The two circuit boards of a quadcopter need isolating from rotor vibration, up to about 240 Hz, because one carries the motion sensor. Four M3 screws stand up from the frame. Each board is 1.6 mm thick and has a 4.5 mm hole at each screw. In the upper board, the one with the motion sensor, each hole opens to the corner through a 3.4 mm slot.

One mount goes at each hole, so two sit on top of each other on every screw. The lower one stands on a nut face 6.3 mm across. The screw ends 20 mm above that face, and a lock nut takes 4 mm of it. Leave at least 5 mm clear between the boards and 2.5 mm under the lower one.

The mounts must stay on the boards during assembly, without glue. Boards run warm; outdoor use is 0 to 40 °C. 16,000 a year.

Silicone stays soft from cold mornings to a warm board, so each mount is a moulded silicone bush that buttons into its hole.

A neck 4.5 mm in diameter and 1.6 mm long fills the hole. The flanges above and below are 7 mm across and overlap the board by 1.25 mm, so the bush stays in place and no metal touches the board. A 3 mm hole fits the screw. In the upper board the neck is 1.1 mm wider than the slot, so it snaps in from the corner and stays.

Each flange is 3 mm high. That puts 6 mm between the boards and 3 mm under the lower one. Two bushes stack to 15.2 mm, and with the 4 mm nut they end 0.8 mm below the screw's tip.

The bushes don't isolate the motion sensor from the rotors, even at 240 Hz, and no silicone bush that fits here would do so from the hover up to full speed. The flat end of a flange, 5 mm across less the 3 mm hole, has 12.6 mm². In soft silicone of 1 MPa, 3 mm high, that gives 4.2 N/mm, or 17 N/mm for the four flanges under the nuts. With the upper board taken at 8 g, these alone put the resonance at about 230 Hz, and the flanges below raise it. Isolation starts at 1.4 times the resonance, so above 330 Hz. Slower vibration reaches the sensor amplified, most of all near the resonance, and so toward full rotor speed. The bushes take out only faster vibration.

A softer bush can't close the gap. In the hover the rotors turn at about a third of full speed, near 80 Hz, and isolation from there needs a resonance below 57 Hz. With 8 g that allows 1 N/mm in all, a seventeenth of what the flanges under the nuts have alone. The screw leaves only 0.8 mm for more height. Silicone of 0.4 MPa, about the softest that is usual for moulded parts, still gives 6.7 N/mm. The rest would have to come from thinning the flange to a wall of less than 0.2 mm round the screw, 3 mm high, which would fold under the nut.

The need for isolation is therefore not met, and the choice is the lead engineer's. One way keeps these bushes and cleans the sensor's signal with notch filters in the flight software that follow each rotor's speed up to 240 Hz, as is usual on quadcopters. The speed controller must then report those speeds. The other way is a flight controller whose sensor sits on a small, softly mounted weight of its own. The filters are the better choice, because they add no part.

The neck is an undercut along the axis. The mould therefore parts on a plane through the axis, and a loose pin forms the hole. The outer edges have a 1 mm radius, so the flange folds through the board more easily.

The model, in FreeCAD:

```python
"""Damper."""

import FreeCAD as App
import Part
from FreeCAD import Vector

M3 = 3
BOARD_T = 1.6
DAMPER_D, DAMPER_NECK_D, DAMPER_FLANGE_H = 7, 4.5, 3
DAMPER_H = 2 * DAMPER_FLANGE_H + BOARD_T

damper = Part.makeCylinder(DAMPER_D / 2, DAMPER_H)
damper = damper.makeFillet(1, [e for e in damper.Edges if isinstance(e.Curve, Part.Circle)])

groove_base = Vector(0, 0, DAMPER_FLANGE_H)
groove = Part.makeCylinder(DAMPER_D, BOARD_T, groove_base).cut(
    Part.makeCylinder(DAMPER_NECK_D / 2, BOARD_T, groove_base)
)
damper = damper.cut(groove)
damper = damper.cut(Part.makeCylinder(M3 / 2, DAMPER_H + 2, Vector(0, 0, -1)))

result = damper
Part.show(result)
```
